- Sliding bolt that holds a panelboard door shut behind a fixed keeper. Pushing the door shut must move it without the handle.
- Datum, in mm: z outward from the door's face; y up from 29 above the lock's axis.
- Keeper: rear face z -15.2, lower edge y 46.5. Stay 4 behind it when locked.
- Guides: 13.4 wide, y -7 to 13.5; 10.4 wide, y 23 to 40; z -15.5 to -23.9. Above y 34 the rear is open, 11 wide.
- Handle's toe: presses down at y 31.6, z -12.4, for 7.2, through a slot 7 wide, y 20.2 to 36.
- Spring: 7 wide, y -2 to 18, pushing up; its fixed seat reaches down to y -4.
- Lock tab: turned upright, its end is at y -9, z -18.2 to -20.2.
- 100 N on the locked handle gives 263 N at the toe (26 / 9.87).
- 6,000 a year, indoors.

Three things push on this bolt: the toe in front, the spring inside and the keeper's edge on closing. A zinc die casting makes all three faces in one piece, and nickel plating resists the wear.

The tip is at y 51.5, 5 mm behind the keeper, so the 7.2 mm stroke has 2.2 mm to spare. The tail ends 1 mm above the upright tab, which leaves 4 mm engaged when locked.

The nose is 15 mm deep. Its ramp, 25 degrees from the closing direction, starts 1.5 mm below the keeper's edge, so the edge lands on it and drives the bolt down.

The toe presses on a lug 6 mm wide and 4 mm thick, 3.33 mm from its root: 263 x 3.33 / 16 mm³ = 55 MPa, against about 220 for zinc.

A 7.6 mm window holds the spring. A groove cores the nose to walls of about 3 mm, for even casting.

CAD program (build123d, mm):

```python
"""Latch bolt."""

from math import cos, radians, sin, tan
from build123d import *

POCKET_R = 1
WALL, FLOOR, DRAFT, PLAY = 2, -13.5, 1, 0.2
BODY_BACK = FLOOR - WALL
PIVOT_Y = 30
PIVOT_Z = -2.5
LIFT = 40
TOE_ARM = 10.5
TOE_R = 2
TOE_Y, TOE_Z = PIVOT_Y + TOE_ARM * sin(radians(LIFT / 2)), PIVOT_Z - TOE_ARM * cos(radians(LIFT / 2))
BOLT_W = 13
BOLT_Y = (-8, 51.5)
BOLT_T = 8
BOLT_WALL = 3
BOLT_R = 0.6
BOLT_DRAFT = 2
NOSE_W, NOSE_T, NOSE_LAND, RAMP_ANGLE = 10, 15, 1, 25
LUG_W = 6
LUG_L = 4
LUG_TOP = -10.5
SPRING_L = 20
SPRING_ROOM = 7.6
SPRING_Y = -2
BOLT_FRONT = BODY_BACK - PLAY
BOLT_BACK = BOLT_FRONT - BOLT_T
SHOULDER_Y = SPRING_Y + SPRING_L + BOLT_WALL
LUG_Y = TOE_Y - TOE_R + (TOE_Z - BOLT_FRONT) * tan(radians(BOLT_DRAFT))
RAMP_Y = BOLT_Y[1] - (NOSE_T - NOSE_LAND) * tan(radians(RAMP_ANGLE))


def span(size, middle=0):
    return middle - size / 2, middle + size / 2


def patch(xs, ys, radius=0):
    """A rectangle between two x and two y."""
    with BuildSketch() as sketch:
        with Locations((xs[0], ys[0])):
            Rectangle(xs[1] - xs[0], ys[1] - ys[0], align=Align.MIN)
        if radius:
            fillet(sketch.vertices(), radius)
    return sketch.sketch


def drafted(outline, start, end, angle=DRAFT):
    """An outline extruded from one height to another, and drafted toward the second."""
    base = Plane((0, 0, start), z_dir=(0, 0, end - start))
    with BuildPart() as prism:
        extrude(Pos(Z=start) * outline, abs(end - start), dir=base.z_dir)
        draft(prism.faces().sort_by(Axis.Z)[1:-1], base, angle)
    return prism.part


(tail, tip), nose_back = BOLT_Y, BOLT_FRONT - NOSE_T
with BuildSketch() as outline:
    add(patch(span(BOLT_W), (tail, SHOULDER_Y)))  # locked, the tab stands end-on under this tail
    add(patch(span(NOSE_W), (SHOULDER_Y, tip)))
    add(patch(span(SPRING_ROOM), (tail + BOLT_WALL, SPRING_Y + SPRING_L)), mode=Mode.SUBTRACT)
    fillet(outline.vertices(), BOLT_R)
with BuildPart() as bolt:
    add(drafted(outline.sketch, BOLT_FRONT, nose_back, BOLT_DRAFT))
    with BuildSketch(Plane.YZ):
        Polygon((tip, BOLT_FRONT - NOSE_LAND), (RAMP_Y, nose_back), (tip, nose_back), align=None)  # closing ramp
        Polygon((tail, BOLT_BACK), (tail, nose_back), (RAMP_Y - WALL, nose_back), (RAMP_Y - BOLT_WALL, BOLT_BACK), align=None)
    extrude(amount=BOLT_W, both=True, mode=Mode.SUBTRACT)
    coring = patch(span(NOSE_W - 2 * BOLT_WALL), (SHOULDER_Y, tip + BOLT_WALL), POCKET_R)
    add(drafted(coring, nose_back, BOLT_FRONT - BOLT_WALL, BOLT_DRAFT), mode=Mode.SUBTRACT)
    add(drafted(patch(span(LUG_W), (LUG_Y - LUG_L, LUG_Y), BOLT_R), BOLT_FRONT, LUG_TOP, BOLT_DRAFT))  # lug for the handle's toe

result = bolt.part
```
